Body-side half of a drone arm's folding joint, 6,000 a year. Datum: joint face on the tube's axis; x outward, y toward the pivot, z up; mm.

A 25 mm carbon tube (bore 22) ends at x −2, with a 3 mm keying hole on top at x −16. A 7 mm cable runs through it. The outer half turns 112° about a vertical axis at (0, 23); its eye, radius 7, fills z −4.5 to 6.7 above a 0.5 shim. The pivot is a 6 × 25 shoulder screw (M5), with a 9 mm bush and disc springs on top.

An M5 eye bolt, eye 12 × 6, swings on a 5 × 16 vertical dowel at (−9, −11), centred at z −22. It pulls the faces together with 1,400 N. A sprung 7 mm pin at x 12 slides along y, tip at −13.3, and draws back 6; its 4 mm stem comes out at y −41.5.

The rotor lifts 82 N, 330 out. Outdoors, chemicals.

Lift bends the joint by 82 N × 0.33 m = 27 N m. Thin lugs and ears have to carry that for years of vibration, so I forge the piece in 6061-T6, mill the working faces and paint it.

A 30 mm sleeve, 35 mm long, grips the tube in a 25.1 mm bore. A 1 mm slit and one M3 screw close it, and a second M3 screw on top enters the keying hole.

The pivot sits in a fork. The lower lug is 13 mm thick and takes the screw's shoulder 4 mm deep, so the thread's neck carries no side load. The 5 mm upper lug guides the bush.

The eye bolt's ear hangs below. From the bolt to the face's top edge is 22 + 15 = 37 mm, so lift asks 730 N of the 1,400 N available. Its slot is 6.3 mm wide for the 6 mm eye.

A tongue reaches past the face with a boss for the sprung pin, whose spring sits on the bore's floor.

The part in CadQuery (millimetres):

```python
"""Inner knuckle."""

import cadquery as cq
from math import cos, radians, sin, sqrt, tan

FORGE_DRAFT = 3
M3_CLEAR = 3.4
TUBE_D = 25
WAY_D = 21
SLEEVE_D = 30
SLEEVE_BORE = 25.1
INNER_L = 35
KNUCKLE_LIP = 2
PIVOT_Y = 23
PIVOT_D = 6
PIVOT_SINK = 4
FORK, FORK_R = (-18, -5, 7, 12), 7.5  # heights and radius of the two lugs
FORK_FLOOR = 15.5
FORK_CUTTER = 40
FORK_END = -9
PIVOT_BUSH_D = 9
PIVOT_FIT = 0.03
PIVOT_SEAT = FORK[1] - PIVOT_SINK
CLAMP_Y, CLAMP_IN, CLAMP_D, CLAMP_H, SLIT_W = 19.5, 6, 8, 11, 1
DRAW_Y, DRAW_Z, DRAW_D = -11, -22, 5
DRAW_EAR_W = 14.4
DRAW_EARS = (22, 12)
DRAW_SLOT_L = 16
SWING_X = -9
DOWEL_L = 16
DOWEL_PRESS = 0.03
EYE_SLOT = 6.3
DRAW_FOOT = DRAW_Z - DRAW_EAR_W / 2
LOCK_X = 12
LOCK_D = 7
LOCK_BOSS_D = 14
TONGUE_Y = -18.8
LOCK_FLOOR_Y = -38.5
LOCK_END_Y = -41.5
LOCK_STEM_HOLE = 4.2
STOCK = 1
END_STOCK = 2.5
KEY_D = 3
LIMIT_X = 16
LIMIT_PAD_D, LIMIT_TOP = 7.6, 16


def slope(angle):
    return tan(radians(angle))


def drafted(plan, low, high):
    """A forged block on that plan, drafted both ways from the parting at z = 0."""
    outline = plan.val()
    foot = outline.offset2D(low * slope(FORGE_DRAFT), "intersection")[0].translate(cq.Vector(0, 0, low))
    lower = cq.Solid.makeLoft([outline, foot])
    return plan.extrude(high, taper=FORGE_DRAFT).union(cq.Workplane(obj=lower))


def knuckle_sleeve(way, length):
    """Sleeve, clamp ear and the limit screw's pad as forged, from the joint face toward +x or -x."""
    ends = cq.Workplane(origin=(way * length / 2, 0, 0)).rect(length + 2 * (END_STOCK - 0.5), 2 * SLEEVE_D)
    x, r = way * (length - CLAMP_IN), CLAMP_D / 2
    ear = (
        cq.Workplane()
        .moveTo(x - r, CLAMP_Y - 8)
        .lineTo(x + r, CLAMP_Y - 8)
        .lineTo(x + r, CLAMP_Y)
        .threePointArc((x, CLAMP_Y + r), (x - r, CLAMP_Y))
        .close()
    )
    pad = (
        cq.Workplane(origin=(way * LIMIT_X, 0, 0))
        .circle(LIMIT_PAD_D / 2)
        .extrude(LIMIT_TOP, taper=FORGE_DRAFT)
    )
    return (
        cq.Workplane("YZ")
        .circle(SLEEVE_D / 2)
        .extrude(1.5 * length, both=True)
        .intersect(drafted(ends, -SLEEVE_D, SLEEVE_D))
        .union(drafted(ear, -CLAMP_H / 2, CLAMP_H / 2))
        .union(pad)
    )


def draw_ear(start, end):
    """The ear under a sleeve that takes the eye bolt, as forged."""
    return (
        cq.Workplane(origin=((start + end) / 2, DRAW_Y, 0))
        .rect(end - start, DRAW_EAR_W)
        .extrude(DRAW_FOOT, taper=FORGE_DRAFT)
        .faces("<Z")
        .edges("|X")
        .fillet(3)
    )


def knuckle_cuts(way, length):
    """What both knuckles have machined: the tube's seat, the cable way, the joint face, a slit along half the sleeve, and the holes of two screws."""
    profile = [(way * x, r) for x, r in ((0, 0), (length + 3, 0), (length + 3, 17), (length, 17), (length, SLEEVE_BORE / 2 + 0.5),
                                         (length - 0.5, SLEEVE_BORE / 2), (KNUCKLE_LIP, SLEEVE_BORE / 2), (KNUCKLE_LIP, WAY_D / 2), (0, WAY_D / 2))][::way]
    bore = cq.Workplane().polyline(profile).close().revolve(360, (0, 0, 0), (1, 0, 0))
    joint = cq.Workplane(origin=(-way * 1.5, (FORK_FLOOR + TONGUE_Y) / 2, 0)).box(3, FORK_FLOOR - TONGUE_Y, 2 * SLEEVE_D)
    slit = (
        cq.Workplane(origin=(way * length, TUBE_D / 2 - 1 + FORK_CUTTER / 2, 0))
        .slot2D(length + FORK_CUTTER, FORK_CUTTER)
        .extrude(SLIT_W / 2, both=True)
    )
    clamp = cq.Workplane(origin=(way * (length - CLAMP_IN), CLAMP_Y, 0))
    clearance = clamp.circle(M3_CLEAR / 2).extrude(CLAMP_H)
    thread = cq.Workplane(origin=(way * (length - CLAMP_IN), CLAMP_Y, 0)).circle(1.5).extrude(-CLAMP_H)
    limit = cq.Workplane(origin=(way * LIMIT_X, 0, 0)).circle(KEY_D / 2).extrude(SLEEVE_D)
    return bore.union(joint).union(slit).union(clearance).union(thread).union(limit)


def inner_forging():
    a = radians(140)
    fork = (
        cq.Workplane()
        .moveTo(-20, 8)
        .lineTo(END_STOCK, 8)
        .lineTo(END_STOCK, PIVOT_Y - sqrt(FORK_R**2 - END_STOCK**2))
        .threePointArc((FORK_R, PIVOT_Y), (FORK_R * cos(a), PIVOT_Y + FORK_R * sin(a)))
        .lineTo(-20, 12)
        .close()
    )
    tongue = (
        cq.Workplane()
        .moveTo(-18, -10)
        .lineTo(-4, -27)
        .lineTo(LOCK_X, -27)
        .lineTo(LOCK_X, TONGUE_Y + STOCK)
        .lineTo(END_STOCK, TONGUE_Y + STOCK)
        .lineTo(END_STOCK, -10)
        .close()
    )
    boss_ends = (
        cq.Workplane(origin=(LOCK_X, (TONGUE_Y + STOCK + LOCK_END_Y) / 2, 0))
        .rect(2 * LOCK_BOSS_D, TONGUE_Y + STOCK - LOCK_END_Y)
    )
    boss = (
        cq.Workplane("XZ", origin=(LOCK_X, LOCK_END_Y, 0))
        .circle(LOCK_BOSS_D / 2)
        .extrude(30, both=True)
        .intersect(drafted(boss_ends, -10, 10))
    )
    return (
        knuckle_sleeve(-1, INNER_L)
        .union(drafted(fork, FORK[0], FORK[3]))
        .union(drafted(tongue, -6, 6))
        .union(draw_ear(-DRAW_EARS[0], END_STOCK))
        .union(boss)
    )


def make_inner_knuckle():
    """On the stub tube: a fork for the pivot, a slotted ear for the eye bolt, and a tongue that carries the lock pin."""
    knuckle = inner_forging().cut(knuckle_cuts(-1, INNER_L))
    knuckle = knuckle.cut(cq.Workplane(origin=(LOCK_X, TONGUE_Y + 1, 0)).box(2 * LOCK_X, 2, 20))
    knuckle = knuckle.cut(
        cq.Workplane(origin=(FORK_END + 15, FORK_FLOOR + FORK_CUTTER / 2, FORK[1]))
        .slot2D(30 + FORK_CUTTER, FORK_CUTTER)
        .extrude(FORK[2] - FORK[1])
    )
    for d, depth in ((PIVOT_BUSH_D + PIVOT_FIT, FORK[3]), (PIVOT_D + PIVOT_FIT, PIVOT_SEAT), (5, FORK[0])):
        knuckle = knuckle.cut(cq.Workplane(origin=(0, PIVOT_Y, 0)).circle(d / 2).extrude(depth))
    knuckle = knuckle.cut(cq.Workplane(origin=(0, DRAW_Y, DRAW_Z)).box(2 * DRAW_SLOT_L, DRAW_EAR_W, EYE_SLOT))
    knuckle = knuckle.cut(
        cq.Workplane(origin=(SWING_X, DRAW_Y, DRAW_FOOT))
        .circle((DRAW_D - DOWEL_PRESS) / 2)
        .extrude(DOWEL_L + 1)
    )
    lock_floor = (LOCK_X, LOCK_FLOOR_Y, 0)
    knuckle = knuckle.cut(
        cq.Workplane("XZ", origin=lock_floor).circle(LOCK_D / 2).extrude(-(TONGUE_Y - LOCK_FLOOR_Y + 1))
    )
    return knuckle.cut(cq.Workplane("XZ", origin=lock_floor).circle(LOCK_STEM_HOLE / 2).extrude(10, both=True))


result = make_inner_knuckle()
```
